A delivery robot has a cross wall ahead of its drive bay and another behind it. One design must serve both. 400 a year.

Heights are from the ground, sideways positions from the robot's centre plane.
- It stands on a 3 mm floor, top at 103, between side walls whose inner faces are at ±219.3.
- The top frame rests on it at 321 and carries the 80 kg payload: up to 1,000 N on one wall.
- Two 20 x 40 mm beams hang under that frame at ±50 and must pass.
- The frame is held by M6 screws at ±175, 35 mm beyond the wall's bay face, away from the bay.
- Welded lugs with 12 mm wide tabs enter at ±65 (2 mm thick, middle at 175) and ±161 (3 mm thick, middle at 131).
- Cable bundles cross above 200. A hand must reach the motors' leads below 165.

The wall mostly carries load straight down and lets cables through, so 2 mm mild steel, laser cut and folded, is enough. Its top edge bears the frame directly. Three windows of 120 x 64 mm pass the cables. The posts left beside them total 157 mm², so 1,000 N gives 6 MPa.

Two ledges, each 85 mm wide, fold away from the bay and take clinch nuts for the M6 screws. A 3 mm gap frees each fold from the middle of the wall. The beams pass through notches 28 mm wide and 41.5 mm deep.

Two 30 mm tabs enter the floor and one enters each side wall, so the frame locates itself for welding. A 150 x 48 mm hole admits a hand to the motors' leads. Small slots under the windows take cable ties. Both pairs of lug slots are cut in every wall, so the same blank works at either end.

CAD program (CadQuery, mm):

```python
"""Bulkhead."""

import cadquery as cq

SIDES = ENDS = (-1, 1)
CLINCH = {3: (4.2, 6.3, 1.5), 4: (5.4, 7.9, 2), 5: (6.4, 8.7, 2), 6: (8.7, 11, 4), 8: (10.5, 12.7, 5.5)}  # clinch nuts: shank, body, height
SKIN, SHEET, PLATE = 1.2, 2, 3  # gauges of covers, frame walls and frame plates
BODY_W = 450
SIDE_X = BODY_W / 2
RIM_Z = 324
TOP_SCREWS = [(s * 175, e * 147) for e in ENDS for s in SIDES]
FLOOR_Z = 100
FLOOR_TOP = FLOOR_Z + PLATE
TOP_Z = RIM_Z - PLATE
COVER_GAP = 2.5
FRAME_INSET = SKIN + COVER_GAP
WALL_X = SIDE_X - FRAME_INSET - SHEET
BAY_Y = 112
BULKHEAD_TABS, SIDE_TAB_Z, TAB_W, TAB_PLAY = (-60, 60), 230, 30, 0.3
HAND_HOLE, HAND_HOLE_Z = (150, 48, 12), 139
LEDGE_X0, LEDGE_X1, LEDGE_Y = 130, 215, 158
WINDOW_W, WINDOW_H, WINDOW_R, WINDOWS = 120, 64, 8, [(135 * k, 238) for k in (-1, 0, 1)]
TIE_SLOT, TIE_PITCH, TIE_Z = (6, 3), 40, 196
BEAM_X = 50
BEAM_W = 20
BEAM_H = 40
WHEEL_D, WHEEL_W, TRACK = 160, 38, 378
AXLE_Z = WHEEL_D / 2
WHEEL_IN = 14
FACE_X = (TRACK - WHEEL_W) / 2 - WHEEL_IN
ARM_T = 10
TAIL_TOP = -16.5
ARM_X, TAIL_Z = FACE_X + ARM_T / 2, AXLE_Z + TAIL_TOP
COIL_Y = 94
COIL_FITTED = 60
COIL_SEAT_T = 3
COILS, COIL_Z = [(s * ARM_X, COIL_Y) for s in SIDES], TAIL_Z + COIL_SEAT_T
SPRING_LUG_Z = COIL_Z + COIL_FITTED + COIL_SEAT_T
TRAY_Z = 176
LUG_X = 65
LUG_TAB = 12

web = cq.Plane(origin=(0, -BAY_Y, 0), xDir=(1, 0, 0), normal=(0, -1, 0))

wall = (
    cq.Workplane(web)
    .pushPoints([(0, FLOOR_TOP)])
    .rect(2 * WALL_X, TOP_Z - 6 - FLOOR_TOP, centered=(True, False))
    .extrude(SHEET)
    .pushPoints([(x, FLOOR_Z + 0.5) for x in BULKHEAD_TABS])
    .rect(TAB_W, PLATE - 0.5, centered=(True, False))
    .extrude(SHEET)
    .pushPoints([(0, FLOOR_TOP)])
    .rect(2 * LEDGE_X0 - 6, TOP_Z - FLOOR_TOP, centered=(True, False))
    .extrude(SHEET)
    .pushPoints([(0, SIDE_TAB_Z)])
    .rect(2 * (WALL_X + SHEET - 0.3), TAB_W)  # tabs into the side walls, which space the two halves of the frame
    .extrude(SHEET)
    .pushPoints([(s * BEAM_X, TOP_Z) for s in SIDES])
    .rect(BEAM_W + 8, 2 * BEAM_H + 3)
    .cutBlind(SHEET)
)

# cable ways
windows = cq.Workplane(web).pushPoints(WINDOWS).rect(WINDOW_W, WINDOW_H).extrude(SHEET).edges("|Y").fillet(WINDOW_R)

# hand hole to the motors' leads
hand_w, hand_h, hand_r = HAND_HOLE
hand_hole = (
    cq.Workplane(web)
    .pushPoints([(0, HAND_HOLE_Z)])
    .rect(hand_w, hand_h)
    .extrude(SHEET)
    .edges("|Y")
    .fillet(hand_r)
)

wall = (
    wall.cut(windows)
    .cut(hand_hole)
    .pushPoints([(x + k * TIE_PITCH, TIE_Z) for x, _ in WINDOWS for k in (-1, 0, 1)])
    .slot2D(*TIE_SLOT)
    .cutBlind(SHEET)
    .pushPoints([(s * LUG_X, TRAY_Z - SHEET / 2) for s in SIDES])
    .rect(LUG_TAB + TAB_PLAY, SHEET + TAB_PLAY)
    .cutBlind(SHEET)
    .pushPoints([(x, SPRING_LUG_Z + PLATE / 2) for x, _ in COILS])  # the rear one takes the spring lugs here
    .rect(LUG_TAB + TAB_PLAY, PLATE + TAB_PLAY)
    .cutBlind(SHEET)
)

# ledges for the top frame
ledge = (
    cq.Workplane("YZ", origin=(LEDGE_X0, 0, 0))
    .moveTo(-BAY_Y, TOP_Z - 10)
    .lineTo(-BAY_Y, TOP_Z - 2 * SHEET)
    .tangentArcPoint((-2 * SHEET, 2 * SHEET))
    .lineTo(-LEDGE_Y, TOP_Z)
    .lineTo(-LEDGE_Y, TOP_Z - SHEET)
    .lineTo(-BAY_Y - 2 * SHEET, TOP_Z - SHEET)
    .tangentArcPoint((SHEET, -SHEET))
    .lineTo(-BAY_Y - SHEET, TOP_Z - 10)
    .close()
    .extrude(LEDGE_X1 - LEDGE_X0)
)
wall = wall.union(ledge).union(ledge.mirror("YZ"))

wall = (
    wall.copyWorkplane(cq.Workplane("XY", origin=(0, 0, TOP_Z)))
    .pushPoints(TOP_SCREWS[:2])
    .hole(CLINCH[6][0], SHEET)
)

result = wall
```
